- Needed: the sole support of a leg exerciser, 800 a year. It carries the patient's foot and turns 30° each way.
- Datum: the turning stud.
- Two self-clinching M6 studs are pressed in from the sole side: the turning stud, and a stop stud 19 mm below it.
- Behind it: a 50 mm friction ring round the turning stud.
- The ankle's axis is 78 mm below the stud.
- Cradle walls stand 86 mm either side of the middle at the plate. Nothing limits it toward the toes.
- A hand control hangs over the top edge by a hook of 3.5 mm inside radius.
- Load: 25 N of foot, at worst all at the toes.
- A cloth pad covers it; bare edges touch skin and get disinfectant.

The foot weighs little, so this can be a flat sheet: 3 mm 5052 aluminium, laser cut and powder coated. The hook passes over that thickness easily.

It is 218 mm long, from 88 mm below the stud to 130 mm above. It widens from 80 mm at the heel to 104 mm at the toes, like a foot. The narrow heel matters when the plate turns. At 30° its rounded corner reaches 13.5 × 0.87 + 60 × 0.5 + 28 = 70 mm from the middle, well inside the cradle's walls. All four corners have a 28 mm radius, which also suits skin and coating. They do nothing for the sheet's own edges: left square, those would be sharp on skin, and powder would run thin there and let the disinfectant in. So the edges are rounded to 1 mm on both faces, all the way round, before coating.

The friction ring supports the sheet out to 25 mm from the stud. With 25 N at the toe edge, the bending there is 25 × 105 = 2.6 N m on a width of about 92 mm, or 19 MPa.

The two stud holes are 6.04 mm. The studs' threads don't grip the hole; their heads, pressed into the sheet, hold them and keep them square, and for that an M6 stud needs a hole of 6.0 to 6.08 mm. A hole of 5.97 mm, meant to grip the thread, would be 0.03 mm too small. Both holes keep their sharp edges for the studs, and are kept free of powder.

The model, in build123d:

```python
"""Foot plate."""

from build123d import *

FOOT_T = 3
TURN_Z = 78
TURN_STOP_R = 19
SOLE_Z, SOLE_W, HEEL_W, SOLE_R = (-10, 208), 104, 80, 28
SOLE_EDGE_R = 1  # for skin and powder
SOLE_STUD_HOLE = 6.04  # self-clinching M6 studs need 6.0 to 6.08


def foot_plate_blank():
    """Its origin is the stud that it turns on."""
    heel, toe = (z - TURN_Z for z in SOLE_Z)
    with BuildSketch() as blank:
        Polygon((-HEEL_W / 2, heel), (HEEL_W / 2, heel), (SOLE_W / 2, toe), (-SOLE_W / 2, toe), align=None)
        fillet(blank.vertices(), SOLE_R)
        with Locations((0, 0), (0, -TURN_STOP_R)):
            Circle(SOLE_STUD_HOLE / 2, mode=Mode.SUBTRACT)
    return blank.sketch


with BuildPart() as plate:
    extrude(foot_plate_blank(), FOOT_T)
    # Only the outline is rounded: the stud holes stay sharp for clinching
    fillet([e for f in plate.faces().filter_by(Axis.Z) for e in f.outer_wire().edges()], SOLE_EDGE_R)

result = plate.part
```
